An underwater glider trims itself by sliding a 31 kg battery along two rails, and this plate closes the battery's aft end; 20 are needed a year. From the battery axis (x to port, z up), it holds guide bushes 24.08 mm in diameter at x ±34, whose clip grooves start 5 mm from their flanges, and takes four M6 clamping studs on a 131 mm radius, 30° either side of top and bottom. A fixed 22 mm tube passes at (18, −31), a fixed 10 mm rod tip enters 3 mm on the axis at full travel, and a 15/32-32 fuse holder screws in at (−115, −48); the plate must pass a 286 mm ring, stay light, and take 800 N through the bush flanges in dry air.

Everything the plate meets lies square to one flat face, so I cut it by laser from 5 mm 6061-T6 and anodise it. The thickness is what the bushes need between flange and clip. A 278 mm diameter leaves 4 mm all round inside the ring.

The bush seats are finished to 24 mm after cutting, for a 0.08 mm press fit, and the fuse hole is threaded. The tube gets a 25 mm hole, 1.5 mm clear all round; the rod tip gets 16 mm, 3 mm clear.

Eight 52 mm windows remove 8 × 2,124 mm² × 5 mm = 85 cm³, or 0.23 kg. They sit on a 98 mm radius, which keeps 23 mm webs between them and leaves solid metal round the bushes, where the stop load enters. The fuse holder sits in line with one of those webs.

CAD program (CadQuery, mm):

```python
"""Pitch battery back plate."""

import math
import cadquery as cq

PACK_R = 139
PITCH_PLATE_T = 5
RAILS = [(34, 0), (-34, 0)]
BUSH_SEAT = 24
WINDOW_R = 98
CONDUIT = (18, -31)
CONDUIT_HOLE_D = 25
STUD_R, PITCH_STUD_ANGLES = 131, (30, 150, 210, 330)
PACK_FUSES = [(-115, -48), (-118, 29)]
FUSE_D = 11.91
CLEAR = {3: 3.4, 4: 4.5, 5: 5.5, 6: 6.6, 8: 9}


def sin(angle):
    return math.sin(math.radians(angle))


def cos(angle):
    return math.cos(math.radians(angle))


def circle(r, angles):
    return [(r * sin(angle), r * cos(angle)) for angle in angles]


def across(y):
    """The plane square to the hull axis, drawn in x and z; it faces forward."""
    return cq.Workplane("XZ", origin=(0, y, 0))


PITCH_STUDS = circle(STUD_R, PITCH_STUD_ANGLES)


def pitch_plate_blank():
    return (
        across(PITCH_PLATE_T)
        .circle(PACK_R)
        .pushPoints(circle(WINDOW_R, range(0, 360, 45)))
        .circle(26)
        .pushPoints([CONDUIT])
        .circle(CONDUIT_HOLE_D / 2)
        .pushPoints(PITCH_STUDS)
        .circle(CLEAR[6] / 2)
        .pushPoints(RAILS)
        .circle(BUSH_SEAT / 2)
        .extrude(PITCH_PLATE_T)
    )


plate = (
    pitch_plate_blank()
    .cut(across(PITCH_PLATE_T).circle(16 / 2).extrude(PITCH_PLATE_T))  # clears the tie rod's tip
    .cut(across(PITCH_PLATE_T).pushPoints(PACK_FUSES[:1]).circle(FUSE_D / 2).extrude(PITCH_PLATE_T))
)

result = plate
```
